- Purpose: separates a welding wire feeder, which can be at welding voltage (up to 113 V), from the steel shelf that carries it on a robot arm.
- Datum: the centre of the feeder's foot, which is 148 x 92 mm with R8 corners.
- Four M6 screws at ±62 and ±34 mm hold the feeder.
- The shelf is 6 mm thick. Insulating bushes with a shank 8.7 mm across and 8 mm long enter its holes from below and reach on into this piece.
- Load: the 4.7 kg feeder, shaken by the arm's motion, and the clamping of the screws.
- Surroundings: warm, with metal dust and spatter.
- One per arm, 300 a year.

The piece must insulate, and must not creep under the screws, or the feeder works loose. Rubber would creep and soft plastic would melt under spatter, so I choose phenolic laminate. It is flat, so a laser cuts it from sheet without tooling; the char, which conducts, is then sanded off the edges.

The bushes set the thickness. They reach 8 − 6 = 2 mm past the shelf, so a pad of 3 mm leaves 1 mm clear above their ends, and the foot rests on the pad and not on the bushes.

The outline is that of the foot, 148 x 92 mm, so no part of the foot can touch the shelf. Four 9 mm holes take the bushes. The path round the edge is only 3 mm, so metal dust there should be wiped off at service.

The part in build123d (millimetres):

```python
"""Feeder pad. The centre of the feeder's foot is at x = 20, y = -22; z = 0 lies on the shelf."""

import math
from typing import NamedTuple
from build123d import *

ORIGIN = Vector(0, 0, 0)
UP = Vector(0, 0, 1)
FAR = Vector(0, 1, 0)
BACK = Vector(1, 0, 0)
PITCH = {3: 0.5, 4: 0.7, 5: 0.8, 6: 1, 8: 1.25, 10: 1.5, 12: 1.75, 25: 1.5}
DRILL_POINT = 0.182  # height of a 140 degree point, per diameter


def on(way, point=ORIGIN, turn=0):
    """A place at point whose z runs along way."""
    return Plane(point, x_dir=FAR if abs(way.X) > 0.99 else BACK - way * way.X, z_dir=way).location * Rot(0, 0, turn)


def plan(z):
    return Plane.XY.offset(z)


def spots(plane, points):
    return [plane.from_local_coords(Vector(*p)) for p in points]


def closed(runs):
    """The face inside points and three-point arcs, joined by straight lines."""
    edges = []
    for run, after in zip(runs, runs[1:] + runs[:1]):
        if len(run) == 3:
            edges.append(Edge.make_three_point_arc(*run))
        if (after[0] - run[-1]).length > 1e-6:
            edges.append(Edge.make_line(run[-1], after[0]))
    face = Face(Wire(edges))
    return face if face.normal_at().Z > 0 else closed([run[::-1] for run in runs[::-1]])


def outline(corners):
    """A polygon of corners (x, y), or (x, y, radius) where they are rounded."""
    points, runs = [Vector(*c[:2]) for c in corners], []
    for k, (corner, p) in enumerate(zip(corners, points)):
        if len(corner) < 3 or not corner[2]:
            runs.append((p,))
            continue
        u, v = (points[k - 1] - p).normalized(), (points[(k + 1) % len(points)] - p).normalized()
        half, r = math.radians(u.get_angle(v)) / 2, corner[2]
        runs.append((p + u * (r / math.tan(half)), p + (u + v).normalized() * (r / math.sin(half) - r), p + v * (r / math.tan(half))))
    return closed(runs)


def oblong(x0, x1, y0, y1, r=0):
    return outline([(x0, y0, r), (x1, y0, r), (x1, y1, r), (x0, y1, r)])


def disc(d, x=0, y=0):
    return Face(Wire.make_circle(d / 2, Plane((x, y, 0))))


def pad(face, way, length, draft=0, mode=Mode.ADD):
    """Extrudes a placed sketch along way."""
    extrude(face if face.normal_at().dot(way) > 0 else -face, length, taper=draft, mode=mode)


class Taps(NamedTuple):
    """Tapped holes of size M, plain at the major diameter, with the tap drill's hole beyond the thread."""

    way: Vector
    points: list
    size: int
    depth: float

    @property
    def pitch(self):
        return PITCH[self.size]

    @property
    def drill(self):
        return math.ceil((self.size - self.pitch) * 10 - 1e-6) / 10

    @property
    def drilled(self):
        return self.depth + 2 * self.pitch

    def cutters(self):
        return sized_holes(self, self.size)

    def threads(self):
        return [{"male": False, "d": self.size, "pitch": self.pitch, "from": p, "to": p - self.way * self.depth} for p in self.points]


def sized_holes(holes, d):
    r, core = d / 2, holes.drill / 2
    profile = outline([(0, -holes.drilled - DRILL_POINT * holes.drill), (core, -holes.drilled), (core, -holes.depth), (r, -holes.depth), (r, 0.5), (0, 0.5)])
    return [on(holes.way, p) * Solid.revolve(Plane.XZ * profile, 360, Axis.Z) for p in holes.points]


def machine(*features):
    for feature in features:
        add(feature.cutters(), mode=Mode.SUBTRACT, clean=False)


class Plate(NamedTuple):
    """A flat piece: its laser-cut outline and openings, on z = 0."""

    rim: Face
    openings: list
    thickness: float

    def taps(self, size, points):
        return Taps(UP, spots(plan(self.thickness), points), size, self.thickness + 2)

    def build(self, *features):
        with BuildPart() as part:
            pad(self.rim, UP, self.thickness)
            for opening in self.openings:
                pad(opening, UP, self.thickness, mode=Mode.SUBTRACT)
            machine(*features)
        return part.part


PAD_THICK = 3
BUSH_D = 9
FEEDER_FOOT = oblong(-54, 94, -68, 24, 8)
FEEDER_SCREWS = [(x, y) for x in (-42, 82) for y in (-56, 12)]
FEEDER_PAD = Plate(FEEDER_FOOT, [disc(BUSH_D, *p) for p in FEEDER_SCREWS], PAD_THICK)  # keeps the welding current out of the arm's bearings

result = FEEDER_PAD.build()
```
